- The firm backing of a robot's silicone face, from the forehead to the upper gum. 30 a year.
- Origin on the nod axis: x forward, y left, z up.
- Fixing: two upright tabs with outer faces at y = ±54 and M3 threads at x = 17, z = 40.
- A 3 mm central plate stands behind the face. Its front edge is at x = 44 for z = 54 to 118, and at x = 80.5 near the gum, z = -8 to -4.
- A 2.4 mm skull cap, flush with the skin, covers the crown and the two screws. Seen from the side, its edge runs through (16, 33), (44, 64) and (44, 116) in x and z. The backing reaches about 5 mm under it, and about 15 mm round the screws.
- Eyes: 24 mm balls at (62, ±31, 46), with moving lids.
- The 3 mm face skin buttons on with headed studs, 6.3 mm soft necks and 9 mm heads. The heads seat at (60, ±14, 102), (63, ±44, 22), (72, 0, 62) and (79, 0, 24).
- Four cords pull skin tabs: brows at (69.5, ±28, 69), 5 mm along (-1, 0, 2), and mouth corners at (73.5, ±28, -20), 8 mm along (-3, ±3, 5). Their 2 mm liners must end here.
- Load: cord pull and a visitor's touch.

The outside must follow the face 3 mm below its surface, and the inside carries seats at many angles, so it is printed in resin with a 2 mm wall. The nose is up to 9.6 mm lower than on the skin. The skin stays 3 mm thick there, so a hollow lies behind it where it should feel soft.

Two screws in line would let the face rock. Two 6 mm wide ribs therefore stop 0.2 mm short of the central plate, one at the forehead and one at the gum. They lie about 72 mm above and 44 mm below the screws, so the shell meets one after 0.16° or 0.26°.

The eye openings are 30 mm across and clear the lids. Six 11 mm bosses give the stud heads flat seats round 6 mm holes.

Four lugs take the liners in 2.2 mm sockets, in line with each pull. If the sockets ran right through, only glue would keep a liner from sliding out toward the tab when its cord pulls, and glue holds poorly on PTFE. The 2 mm of each lug next to the tab are therefore bored only 1.3 mm, which passes the 0.6 mm cord and leaves a shoulder for the liner, 8 mm down its socket. At full stroke the edge of the 5 mm tab is still about 0.14 mm from its lug, so the lug also stops an overrun. Slots let the brow tabs travel.

The part in FreeCAD (millimetres):

```python
"""Skull front. It backs the face down to the upper gum, and reaches a little way under the cap."""

import math
import FreeCAD as App
import Part
from FreeCAD import Vector

X, Y, Z = Vector(1, 0, 0), Vector(0, 1, 0), Vector(0, 0, 1)
FAR = 1500
ALL = (-FAR, FAR)
CLEARANCE = {2: 2.4, 2.5: 2.9, 3: 3.4, 4: 4.5, 5: 5.5, 6: 6.6, 8: 9}  # ISO 273 medium


def grid(xs, ys):
    return [(x, y) for x in xs for y in ys]


def both(size):
    return -size, size


WELL_FLOOR = 4
LINER_SOCKET = (2.2, 2.5)
CORD_WAY, LINER_SHOULDER = 1.3, 2  # the cord's bore, and its length between the tab's end of a lug and the liner
SKULL_TAB_Y = 54
SKULL_SCREWS = {"cap": (-7, 40), "front": (17, 40)}
KEEL_FRONT = 44
KEEL_NOSE = 80.5
SKULL_RIB = 6
SKULL_RIB_PLAY = 0.2
FOREHEAD_RIB = (108, 116)
GUM_RIB = (-6, -2)
SKIN_STUD = 6
STUD_BOSS = 11
SKIN_STUDS = {"front": [*((x, y, z) for x, half, z in ((60, 14, 102), (63, 44, 22)) for y in both(half)), (72, 0, 62), (79, 0, 24)], "jaw": [(72, 0, -44.5)]}
EYE_Y = 31
EYE_Z = 46
EYE_RADIUS = 12
MOUTH_Z = -21
SKIN_PULLS = {"brow": ((69.5, 28, 69), (-1, 0, 2), 5), "mouth corner": ((73.5, 28, -20), (-3, 3, 5), 8)}
SKIN_TAB, LINER_LUG = 5, (6.5, 10)


def cylinders(diameter, axis, span, centres):
    """Cylinders along an axis over the span; the centres are given on the other two axes in x, y, z order."""
    k, (low, high) = "xyz".index(axis), sorted(span)
    return [Part.makeCylinder(diameter / 2, high - low, Vector(*c[:k], low, *c[k:]), (X, Y, Z)[k]) for c in centres]


def graded(rows, step):
    """Rows at even steps, on curves that pass through the given ones and never overshoot them."""
    gaps = [math.hypot(max(math.dist(a[:2], b[:2]), math.dist(a[2:4], b[2:4])), b[4] - a[4]) for a, b in zip(rows, rows[1:])]
    rates = [[(v - u) / h for u, v in zip(a, b)] for a, b, h in zip(rows, rows[1:], gaps)]
    slopes = [rates[0], *([2 * p * q / (p + q) if p * q > 0 else 0 for p, q in zip(a, b)] for a, b in zip(rates, rates[1:])), rates[-1]]
    count, out = max(round(sum(gaps) / step), 5), []
    for i in range(count + 1):
        s, k = i * sum(gaps) / count, 0
        while k < len(gaps) - 1 and s > gaps[k]:
            s, k = s - gaps[k], k + 1
        t, h = s / gaps[k], gaps[k]
        out.append([(1 + 2 * t) * (1 - t) ** 2 * a + t * (1 - t) ** 2 * h * p + t * t * (3 - 2 * t) * b + t * t * (t - 1) * h * q
                    for a, b, p, q in zip(rows[k], rows[k + 1], slopes[k], slopes[k + 1])])
    return out


def level(z, back, front, half, *fullness):
    return back, z, front, z, half, *fullness


def mound(*offsets):
    """A smooth hill of height 1; each offset is a distance from its top over its spread."""
    return math.exp(-sum(v * v for v in offsets))


def spline(points, start, end):
    """A cubic edge through the points at even parameters, with the given tangents at its ends."""
    last, sweep, slopes = len(points) - 1, [(start, 0.0)], [end]
    for i in range(1, last):
        e, f = sweep[-1]
        sweep.append((((points[i + 1] - points[i - 1]) * 3 - e) * (1 / (4 - f)), 1 / (4 - f)))
    for e, f in reversed(sweep):
        slopes.append(e - slopes[-1] * f)
    slopes = slopes[::-1]
    after = [p + m * (1 / 3) for p, m in zip(points, slopes)]
    before = [p - m * (1 / 3) for p, m in zip(points, slopes)]
    poles = [points[0], after[0], *(after[j] * 2 - before[j + 1] for j in range(1, last)), before[last], points[last]]
    curve = Part.BSplineCurve()
    curve.buildFromPolesMultsKnots(poles, [4] + [1] * (last - 1) + [4], [float(j) for j in range(last + 1)], False, 3)
    return curve.toShape()


SKIN = 3
SHELL_WALL = 2


def features(p, flesh=1):
    """Nose, lips, chin, cheeks and eye sockets; flesh is the share of nose and lips that is wanted."""
    y, z = abs(p.y), p.z
    nose = 16 * mound(y / (9.5 - max(z - 8, 0) / 16), (z - 8) / (24 if z > 8 else 8)) + 6.5 * mound((y - 12) / 5.5, (z - 5) / 6)
    bow = y * y / 220
    lips = 5.5 * mound(y / 19, (z - MOUTH_Z - 6 + bow) / 4.5) + 6.5 * mound(y / 16, (z - MOUTH_Z + 7.5 - bow) / 5) - 2 * mound((y - 25) / 6, (z - MOUTH_Z) / 7)
    chin = 2.5 * mound(y / 16, (z + 47) / 8)
    cheeks = 3.5 * mound((y - 38) / 19, (z - 14) / 20)
    sockets = -3.5 * mound((y - 15) / 7, (z - EYE_Z) / 11) - 1.5 * mound((y - EYE_Y) / 16, (z - EYE_Z - 12) / 4)
    return (flesh * (nose + max(lips, 0)) + min(lips, 0) + chin + cheeks + sockets) * (p.x > 30 and z < 90)


# Rows are x, z of one edge, x, z of the other, half width in y, fullness at each edge.
# Fullness 2 is an ellipse, 6 nearly square.
CRANIUM = [level(62, -86, 83, 68, 2.2, 2.6), level(80, -86, 81, 69, 2.2, 2.4), level(103, -79, 73, 64, 2.1), level(125, -63, 55, 51, 2),
           level(140, -42, 32, 33, 2), level(147, -21, 11, 14, 2)]
NECK_TOP = (-48, -22, 38, -62, 42, 2)
HEAD_ROWS = [NECK_TOP, (-48.5, -17, 44, -57.5, 43, 2), (-50, -11, 58, -56, 45.5, 2, 1.9), (-52, -6, 74, -58, 49, 2, 1.8), (-55, -2, 84, -53, 53, 2, 1.8),
             (-58, 3, 87, -43, 57, 2, 1.9),
             (-62, 8, 88, -33, 60, 2, 2), (-67, 15, 90, -20, 63, 2, 2.1), (-72, 22, 89, -8, 65, 2, 2.25), (-77, 31, 86, 5, 67, 2.1, 2.45),
             (-81, 41, 84, 20, 68, 2.2, 2.6), (-84, 52, 81, 44, 68, 2.2, 2.7), *CRANIUM]
STEP, AROUND = 4, 64
CLOSED = (False, True)  # the ends that a shell covers
CROWD = 0.6  # gathers the points of a ring toward its second edge


def ring_points(xa, za, xb, zb, half, full_a, full_b):
    middle, reach, spots = Vector((xa + xb) / 2, 0, (za + zb) / 2), Vector((xb - xa) / 2, 0, (zb - za) / 2), []
    for k in range(AROUND):
        turn = math.tau * k / AROUND - math.pi
        angle = turn - CROWD * math.sin(turn)
        c, s = math.cos(angle), math.sin(angle)
        power = full_b if c > 0 else full_a
        spots.append(middle + (reach * c + Y * (half * s)) * (abs(c) ** power + abs(s) ** power) ** (-1 / power))
    return spots


def raised(rings, height):
    """The rings moved along the surface's normal; the end rings stay flat."""
    last = len(rings) - 1
    normals = [[(ring[(k + 1) % AROUND] - ring[k - 1]).cross(rings[min(i + 1, last)][k] - rings[max(i - 1, 0)][k]).normalize()
                for k in range(AROUND)] for i, ring in enumerate(rings)]
    outward = -math.copysign(1, normals[last // 2][AROUND // 4].y)
    moved = [[p + n * (outward * height(p)) for p, n in zip(ring, ways)] for ring, ways in zip(rings, normals)]
    for end, closed in zip((0, last), CLOSED):
        a, b, c, d = rings[end][::AROUND // 4]
        square = (c - a).cross(d - b).normalize()
        lifts = [(q - p).dot(square) for p, q in zip(rings[end], moved[end])]
        moved[end] = [q + square * (closed * sum(lifts) / AROUND - lift) for q, lift in zip(moved[end], lifts)]
    return moved


def face_bone(inset):
    """The head's flowing body, lofted in a right and a left flank, at an inset from its surface."""
    rings = [ring_points(*row) for row in graded([(*r[:6], r[-1]) for r in HEAD_ROWS], STEP)]
    rings = raised(rings, lambda p: features(p, 0.4))
    rings = raised(rings, lambda p: -inset)
    half, sections = AROUND // 2, []
    for r in rings:
        tangents = [(r[1] - r[-1]) * 0.5, (r[half + 1] - r[half - 1]) * 0.5]
        sections.append([spline(r[:half + 1], tangents[0], tangents[1]), spline(r[half:] + r[:1], tangents[1], tangents[0])])
    flanks = [Part.makeLoft([Part.Wire([pair[k]]) for pair in sections], False, False, False, 8).Faces[0] for k in (0, 1)]
    ends = [Part.Face(Part.Wire(sections[end])) for end in (0, -1)]
    body = Part.makeCompound(flanks + ends)
    body.sewShape()
    return Part.Solid(body.Shells[0])


def within(form, solids):
    return [form.common(solid) for solid in solids]


def strap(x, a, b, width):
    """A flat face at x with round ends about two points (y, z), the second above the first."""
    (y, low), (_, high), r = a, b, width / 2
    return Part.Face(Part.Wire([
        Part.LineSegment(Vector(x, y + r, low), Vector(x, y + r, high)).toShape(),
        Part.Arc(Vector(x, y + r, high), Vector(x, y, high + r), Vector(x, y - r, high)).toShape(),
        Part.LineSegment(Vector(x, y - r, high), Vector(x, y - r, low)).toShape(),
        Part.Arc(Vector(x, y - r, low), Vector(x, y, low - r), Vector(x, y + r, low)).toShape(),
    ]))


def liner_lugs():
    """Where each lug begins that holds a liner's end, and its direction; the edge of the skin's tab meets it just past its stroke."""
    lugs = []
    for (x, y, z), way, stroke in SKIN_PULLS.values():
        for s in both(1):
            along = Vector(way[0], s * way[1], way[2]).normalize()
            lugs.append((Vector(x, s * y, z) + along * (stroke + SKIN_TAB / 2 + 1), along))
    return lugs


back = SKULL_SCREWS["front"][0] - 7
form = face_bone(SKIN + 1)

corners = [(back, 16), (30, -6), (FAR, -6), (FAR, 140), (53, 140), (39, 117), (39, 66), (23, 48), (back, 48)]
profile = Part.makePolygon([Vector(x, -FAR, z) for x, z in corners + corners[:1]])
keep = Part.Face(profile).extrude(Y * (2 * FAR))
skull = face_bone(SKIN).common(keep).cut(face_bone(SKIN + SHELL_WALL))
for hole in cylinders(2 * EYE_RADIUS + 6, "x", (30, FAR), grid(both(EYE_Y), (EYE_Z,))):
    skull = skull.cut(hole)

(diameter, length), lugs = LINER_LUG, liner_lugs()
ribs = []
for start, along in lugs:
    spot = start + along * (length - 2)
    ribs += cylinders(diameter - 1, "x", (spot.x, spot.x + 30), [(spot.y, spot.z)])
skull = skull.multiFuse(within(form, ribs))
skull = skull.multiFuse([Part.makeCylinder(diameter / 2, length, start, along) for start, along in lugs])
for start, along in lugs:
    skull = skull.cut(Part.makeCylinder(LINER_SOCKET[0] / 2, length + 3 - LINER_SHOULDER, start + along * LINER_SHOULDER, along))
    skull = skull.cut(Part.makeCylinder(CORD_WAY / 2, length, start, along))  # the liner's end thrusts against the shoulder

(_, y, z), _, stroke = SKIN_PULLS["brow"]
for s in both(1):
    skull = skull.cut(strap(70, (s * y, z), (s * y, z + stroke), SKIN_TAB + 2).extrude(X * (FAR - 70)))

# Bosses inside the shell that reach the deck's tabs, with wells for the screws' heads
screw = SKULL_SCREWS["front"]
skull = skull.multiFuse(within(form, [cylinders(12, "y", (s * SKULL_TAB_Y, s * 90), [screw])[0] for s in both(1)]))
for s in both(1):
    skull = skull.cut(cylinders(7, "y", (s * (SKULL_TAB_Y + WELL_FLOOR), s * 90), [screw])[0])
skull = skull.cut(cylinders(CLEARANCE[3], "y", ALL, [screw])[0])

rests = [Part.makeBox(FAR - x - SKULL_RIB_PLAY, SKULL_RIB, high - low, Vector(x + SKULL_RIB_PLAY, -SKULL_RIB / 2, low))
         for x, (low, high) in ((KEEL_FRONT, FOREHEAD_RIB), (KEEL_NOSE, GUM_RIB))]
skull = skull.multiFuse(within(form, rests))

# Bosses inside the shell, with a flat seat for each stud's head
studs = [Vector(*spot) for spot in SKIN_STUDS["front"]]
skull = skull.multiFuse(within(form, [Part.makeCylinder(STUD_BOSS / 2, 30, spot, X) for spot in studs]))
for spot in studs:
    skull = skull.cut(Part.makeCylinder(SKIN_STUD / 2, 30, spot, X))

result = skull.removeSplitter()
Part.show(result)
```
